Closes the bay of two C cells in the flat underside of a toy's handset.

- Datum: the rebate's end wall, with y along the door from there and z up from the underside.
- Rebate: 70.4 mm long, 1.65 deep, open at both flanks. The handset is 59 mm wide here, with edges rounded by 1.6 mm.
- At y 0 to 4.2 a slot 12.6 mm wide goes up to z 3.6. Past the end wall the handset's floor is 1.8 mm thick, with 5 mm free above it.
- At y 63.8, on the middle line, is an M2 insert for a bought countersunk screw: head 3.8 mm, waist 1.5 mm, thread only at its tip. The undone screw must stay on the door and can travel 2.6 mm along y with it.
- The cells, 130 g together, start at z 1.9.
- Opened only with a tool, by an adult; must stay shut in a 0.9 m drop.
- 100,000 a year.

With a screw at one end only, the other end needs a hold that works by sliding. A hook 12 mm wide rises through the slot, and its tongue reaches 2 mm over the handset's floor with 0.15 mm of clearance. The 2.6 mm of travel frees it.

The door is a flat ABS plate, 67.6 mm long and 1.6 thick, injection moulded. It spans the handset's full width and continues its rounded edges, and it stays 0.3 mm clear of the cells. Being 2.6 mm shorter than the rebate less its end play, it leaves a visible gap at the screwed end.

The screw hole is 1.7 mm: wider than the screw's waist but narrower than its M2 thread, so the loosened screw cannot fall out. A countersink takes the head flush. Four shallow grooves beside it give a thumb some grip.

Plate and tongue must still prove themselves in the drop with cells in place.

The part in build123d (millimetres):

```python
"""Cell door. The rebate's end wall lies at y 166.2, and the door runs from there toward lower y; z is up from the underside."""

from functools import cache
from math import atan2, cos, degrees, radians, sin, tan
from build123d import *

THIN = 1.8  # the handset's walls and floor
DRAFT = 1.0
FINE_DRAFT = 0.6  # ribs, bosses and bores
HANDSET_W, SEAM_Z, SEAM_KINK = 59.6, 19.5, 68
HANDSET_SIDE = [(-2, 34.4), (-0.2, 47.5, 6), (3.2, 58.6, 2.4), (37, 51, 2.4), (44, 44, 3), (76, 37, 40), (117.5, 35, 2), (120.5, 39.5, 2), (172, 45, 2.4), (175, 19.5), (174, 0, 2.4), (72, 0, 30), (-0.6, 17, 2.4)]
SEAM_RISE = degrees(atan2(HANDSET_SIDE[0][1] - SEAM_Z, SEAM_KINK - HANDSET_SIDE[0][0]))
BELLY = 17 / 72.6  # slope of the underside
DOOR_T = 1.6
C_DOOR, NINE_DOOR, C_DOOR_SCREW, NINE_DOOR_SCREW = (98.4, 166), (5.3, 47.4), 102.4, 43.6
DOOR_HOLE = 1.7


def outline(points):
    with BuildSketch() as sketch:
        with BuildLine():
            for a, b in zip(points, [*points[1:], points[0]]):
                if len(b) == 4:
                    ThreePointArc(a[:2], b[2:], b[:2])
                else:
                    Line(a[:2], b[:2])
        make_face()
        for u, v, radius in (p for p in points if len(p) == 3):
            fillet(sketch.vertices().sort_by_distance((u, v, 0))[0], radius)
    return sketch.sketch


def shapes(*items, pair=False):
    """Discs (u, v, d), rectangles (u, v, w, h[, r]) and outlines; pair adds their mirror images."""
    with BuildSketch() as sketch:
        for item in items:
            if isinstance(item, list):
                add(outline(item))
                continue
            with Locations(item[:2]):
                if len(item) == 3:
                    Circle(item[2] / 2)
                elif len(item) == 4:
                    Rectangle(*item[2:])
                else:
                    RectangleRounded(*item[2:])
        if pair:
            mirror(about=Plane.YZ)
    return sketch.sketch


def inset(profile, by):
    if not by:
        return profile
    with BuildSketch() as sketch:
        add(profile)
        offset(amount=-by, kind=Kind.INTERSECTION)
    return sketch.sketch


def prism(profile, plane, start, end, taper=0, edge=0):
    """An extrusion that narrows toward its end, whose rim is rounded by edge."""
    if (taper or edge) and len(profile.faces()) > 1:
        return Compound([prism(face, plane, start, end, taper, edge) for face in profile.faces()])
    with BuildPart() as part:
        extrude(profile, abs(end - start), dir=(0, 0, 1))
        if taper:
            draft(part.faces().filter_by(Axis.Z, reverse=True), Plane.XY, taper)
        if edge:
            fillet(part.edges().group_by(Axis.Z)[-1], edge)
        if end < start:
            mirror(about=Plane.XY, mode=Mode.REPLACE)
    return part.part.moved(plane.offset(start).location)


def along_x(profile, x0, x1, taper=0, edge=0):
    return prism(profile, Plane.YZ, x0, x1, taper, edge)


def along_z(profile, z0, z1, taper=0, edge=0):
    return prism(profile, Plane.XY, z0, z1, taper, edge)


def brick(x0, x1, y0, y1, z0, z1, taper=0):
    """A block that narrows toward z1."""
    return along_z(shapes(((x0 + x1) / 2, (y0 + y1) / 2, abs(x1 - x0), abs(y1 - y0))), z0, z1, taper)


def turned(points, at=(0, 0, 0), way=(0, 0, 1)):
    """A revolve of an outline of (radius, height) about the line from at along way."""
    with BuildPart() as part:
        with BuildSketch(Plane.XZ):
            add(outline(points))
        revolve(axis=Axis.Z)
    return part.part.moved(Plane(at, z_dir=way).location)


def common(first, *others):
    with BuildPart() as part:
        add(first)
        for other in others:
            add(other, mode=Mode.INTERSECT)
    return part.part


def seam_z(y):
    return SEAM_Z + max(SEAM_KINK - y, 0) * tan(radians(SEAM_RISE))


def belly_z(y):
    return max(HANDSET_SIDE[-2][0] - y, 0) * BELLY


def along_seam(section):
    """A section (x, height over the seam) run along the kinked seam."""
    face = Pos(0, SEAM_KINK, SEAM_Z) * (Plane.XZ * outline(section))
    with BuildPart() as part:
        extrude(face, 140, dir=(0, 1, 0))
        extrude(face, 90, dir=(0, -cos(radians(SEAM_RISE)), sin(radians(SEAM_RISE))))
    return part.part


@cache
def handset_form(way, wall=0):
    """The upper (1) or lower (-1) half of the handset, or the room in it."""
    half, lean, start = HANDSET_W / 2 - wall, tan(radians(DRAFT)), -0.5 * bool(wall)
    side = inset(outline(HANDSET_SIDE), wall)
    flanks = [(s * (half - h * lean), way * h) for s, h in ((-1, start), (1, start), (1, 45), (-1, 45))]
    with BuildPart() as form:
        add(along_x(side, -35, 35))
        if way > 0:
            add(brick(-half - 0.1, half + 0.1, -50, 250, SEAM_Z - 1, 70, FINE_DRAFT), mode=Mode.INTERSECT)
            flanks = [(-40, start), (40, start), (40, 45), (-40, 45)]
        add(along_seam(flanks), mode=Mode.INTERSECT)
        if not wall:
            fillet([e for e in form.edges() if abs(e.center().X) > half - 2 and way * (e.center().Z - seam_z(e.center().Y)) > 0.5 and abs(e.center().Y - SEAM_KINK) > 0.01], 1.6)
    return form.part


def sole(y0, y1, low, high, half):
    """A layer that follows the underside."""
    return along_x(outline([(y0, belly_z(y0) + low), (y1, belly_z(y1) + low), (y1, belly_z(y1) + high), (y0, belly_z(y0) + high)]), -half, half)


DOORS = [(C_DOOR[1], C_DOOR[0], C_DOOR_SCREW), (NINE_DOOR[0], NINE_DOOR[1], NINE_DOOR_SCREW)]  # hooked end, screwed end, screw


def door(hook, tail, screw):
    """A plate flush with the underside; its hook slides over the shell's floor."""
    way = 1 if hook > tail else -1
    with BuildPart() as plate:
        add(common(sole(tail, hook, 0, DOOR_T, 35), handset_form(-1)))
        add([sole(hook - way * 1.6, hook, 1, 3.3, 6), sole(hook - way * 1.6, hook + way * 2.2, THIN + 0.15, 3.3, 6)])
        add([sole(screw + way * (6 + 2.4 * k), screw + way * (7.2 + 2.4 * k), -1, 0.4, 9) for k in range(4)], mode=Mode.SUBTRACT)
    return plate.part


def countersink(y, z):
    r = DOOR_HOLE / 2
    return turned([(0, -1), (1.95, -1), (1.95, 0.1), (r, 2.05 - r), (r, 4), (0, 4)], (0, y, z))


with BuildPart() as plate:
    add(door(*DOORS[0]))
    add(countersink(C_DOOR_SCREW, 0), mode=Mode.SUBTRACT)

result = plate.part
```
